A drive wheel's weight must go into its own bearing, while a gearbox shaft passes only torque, 70 N m at peak. Measured outward from the wheel's middle, the bearing (25 x 52 x 20.6) lies from -16 to +4.6, and a 4 mm ring that holds its outer race ends at +8.7. The wheel has a 7 mm web, its inner face at +18, with a 30 mm bore and six M6 screws on a 52 mm circle. The shaft is 13.95 mm, for play in a 14 mm bore, with a 5 mm key, 36 long and standing 2 mm proud; it has a shoulder at -22.8 and a washer on its end at +23.8, and must keep some end play. The wheel presses with 4.9 kN at worst. 800 a year.

One turned sleeve can join all three neighbours. I use C45 because of the key: 70 N m at a 7 mm radius is 10 kN, which over 31 x 2 mm of flank gives 161 MPa.

The bearing's seat is ground-free but close, 25.01 mm, so the inner ring sits tight. It rests against a 31 mm shoulder, and a circlip in a 23.9 mm groove holds it from the other side. Seat, groove and bore are turned in one chucking, which keeps the shaft true to the bearing.

The flange is 70 mm across and 8 thick, tapped M6. It starts at +10, so it clears the bearing's ring by 1.3 mm. A 5 mm long spigot centres the wheel.

The sleeve runs from -22 to +23, which leaves the shaft 0.8 mm of play each way, and no thrust reaches the gearbox. The keyway is broached right through.

The part in build123d (millimetres):

```python
"""Wheel hub. z runs outward along the axle from midway between the module's two wheels; this wheel's middle is at z = 120."""

import math
from functools import cache
from build123d import *

WHEEL_W = 50
TRACK = 240
CORE_WEB = 7
WHEEL_PCD = 52
SHAFT_D = 14
KEY_W = 5
HUB_BEARING = (25, 52, 20.6)  # 3205-2RS
HUB_BEARING_Y = 104
HUB_END, HUB_FLANGE, HUB_FLANGE_T, HUB_PILOT = 98, 70, 8, 30
HIGH = (Align.CENTER, Align.CENTER, Align.MAX)
CUT = Mode.SUBTRACT
WAYS = {"+x": (1, 0, 0), "-x": (-1, 0, 0), "+y": (0, 1, 0), "-y": (0, -1, 0), "+z": (0, 0, 1), "-z": (0, 0, -1)}


def polar(r, degrees):
    return r * math.cos(math.radians(degrees)), r * math.sin(math.radians(degrees))


def circle_of(pcd, count, start=0):
    return [polar(pcd / 2, start + 360 * k / count) for k in range(count)]


def at(x, y, z, way="+z"):
    """A place whose z axis points that way: out of a hole, toward a screw's head."""
    return Location(Plane((x, y, z), x_dir=(0, 1, 0) if "x" in way else (1, 0, 0), z_dir=WAYS[way]))


def on(points, z, way="+z"):
    return [at(x, y, z, way) for x, y in points]


def bore(places, d, depth):
    with Locations(*places):
        Cylinder(d / 2, depth, align=HIGH, mode=CUT)


def turned(*corners):
    """The half section of a round piece from (diameter, z) corners; a third number chamfers that corner."""
    with BuildSketch(Plane.XZ) as half:
        Polygon(*[(c[0] / 2, c[1]) for c in corners], align=None)
        for d, z, size in [c for c in corners if len(c) == 3]:
            chamfer(half.vertices().sort_by_distance((d / 2, z))[0], size)
    return half.sketch.faces()[0]


WHEEL_OUT = (TRACK + WHEEL_W) / 2
HUB_FACE = WHEEL_OUT - CORE_WEB
WHEEL_HOLES = circle_of(WHEEL_PCD, 6, 30)
CIRCLIP_GROOVE = 23.9
CIRCLIP_SLOT = 1.3
KEYWAY_TO = SHAFT_D / 2 + 2.3  # DIN 6885


@cache
def make_wheel_hub():
    d = HUB_BEARING[0] + 0.01  # k5
    shoulder, back, groove = HUB_BEARING_Y + HUB_BEARING[2], HUB_FACE - HUB_FLANGE_T, HUB_BEARING_Y - CIRCLIP_SLOT
    with BuildPart() as hub:
        revolve(turned((SHAFT_D, HUB_END, 0.5), (d, HUB_END, 1), (d, groove), (CIRCLIP_GROOVE, groove), (CIRCLIP_GROOVE, HUB_BEARING_Y), (d, HUB_BEARING_Y), (d, shoulder),
                       (d + 6, shoulder), (d + 6, back), (HUB_FLANGE, back, 0.5), (HUB_FLANGE, HUB_FACE, 0.5), (HUB_PILOT - 0.04, HUB_FACE), (HUB_PILOT - 0.04, WHEEL_OUT - 2, 0.5), (SHAFT_D, WHEEL_OUT - 2, 0.5)), Axis.Z)
        with BuildSketch(Plane.XY.offset(HUB_END)):
            Rectangle(KEYWAY_TO, KEY_W, align=(Align.MIN, Align.CENTER))
        extrude(amount=WHEEL_W, mode=CUT)
        bore(on(WHEEL_HOLES, HUB_FACE), 6, HUB_FLANGE_T)
    return hub.part


result = make_wheel_hub()
```
